When the end gate of a cargo deck is dropped for a stretcher, each of its two legs comes down on one of these. Take the upper outer edge of the deck's end tube, which is 25 mm high with 2 mm walls and corners rounded to 3 mm, as datum. The gate pivots 25 mm above that edge and 16 mm inboard of it; its leg is a 30 mm round tube and must come to rest 18 degrees below horizontal. Someone of 100 kg may stand on the gate's far end, which presses each rest with up to 2.4 kN near its tip. The part may not rise above the deck or reach more than 60 mm beyond the tube. Rain, mud and bare hands; 600 a year.

A small bracket with a sloping top edge is enough, so I cut it from 10 mm S235 plate by laser and weld it to a 6 mm pad on the outer face of the end tube. The pad takes the full 25 mm height of that face, of which the rounded corners leave only 19 mm flat, so its weld must fill the gaps at top and bottom.

The leg's underside passes 4 mm above the datum edge and falls at 18 degrees. The top of the bracket therefore runs level for 12 mm and then follows that slope to a tip 40 mm out. This gives the leg about 27 mm of support and keeps everything below the deck.

With 2.4 kN at the tip, 34 mm from the pad, the root sees 2,400 x 34 / (10 x 25² / 6) = 78 MPa. If the person stands to one side and loads one rest alone, it doubles to 157 MPa, still below yield. Without the pad the tube would not hold that one-sided load, though: it would pull on the 2 mm top wall with 4,800 x 40 / 23 = 8.3 kN over about 16 mm (the plate and a 3 mm bead on each side), which is 261 MPa against a yield of 235 MPa. So the pad, of S235, 60 mm long, 25 mm high and 6 mm thick, lies between rest and tube and is welded all round; the pull then spreads over about 34 mm (the plate, and a 6 mm bead and 6 mm of pad on each side), at 123 MPa. The rest itself needs a 6 mm bead on each side to hold it to the pad: with throats of 4.2 mm these see 4,800 x 34 / (2 x 4.2 x 25² / 6) = 187 MPa, and a fillet weld in S235 may carry 208 MPa; 3 mm beads would see 373 MPa. The underside tapers up to leave 8 mm at the tip, where bending is small. The tip's corners are rounded to 3 mm, and tumbling breaks the edges of plate and pad for hands before they are welded.

The part in FreeCAD (millimetres), with plate and pad as one and no beads:

```python
"""Gate rest. The leg of the dropped gate lies on its slope; its origin is the end tube's upper outer edge, with x outward and y up."""

import math
import FreeCAD as App
import Part
from FreeCAD import Vector

THICK = 10
DECK_Z = 575
FRAME_W = 40
FRAME_H = 25
FRAME_Y = 682
HOOP_D = 30
GATE_Y = 686
PIVOT_Z = 600
GATE_SWING = 108
REST_OUT, REST_TIP = 40, 8
REST_PAD_T, REST_PAD_LONG = 6, 60  # spreads the pull on the tube's thin top wall


def tan(degrees):
    return math.tan(math.radians(degrees))


def cos(degrees):
    return math.cos(math.radians(degrees))


drop = GATE_SWING - 90
at_frame = PIVOT_Z - DECK_Z - (FRAME_Y + FRAME_W / 2 - GATE_Y) * tan(drop) - HOOP_D / 2 / cos(drop)
tip = at_frame - REST_OUT * tan(drop)

corners = [(REST_PAD_T, 0), (REST_PAD_T, -FRAME_H), (REST_OUT, tip - REST_TIP), (REST_OUT, tip), (at_frame / tan(drop), 0)]
outline = Part.makePolygon([Vector(u, v, 0) for u, v in corners + corners[:1]])
rest = Part.Face(outline).extrude(Vector(0, 0, THICK))
tip_edges = [e for e in rest.Edges if e.BoundBox.XMin > REST_OUT - 0.01 and e.BoundBox.ZLength > THICK / 2]
rest = rest.makeFillet(3, tip_edges)

pad = Part.makeBox(REST_PAD_T, FRAME_H, REST_PAD_LONG, Vector(0, -FRAME_H, THICK / 2 - REST_PAD_LONG / 2))

result = rest.fuse(pad).removeSplitter()
Part.show(result)
```
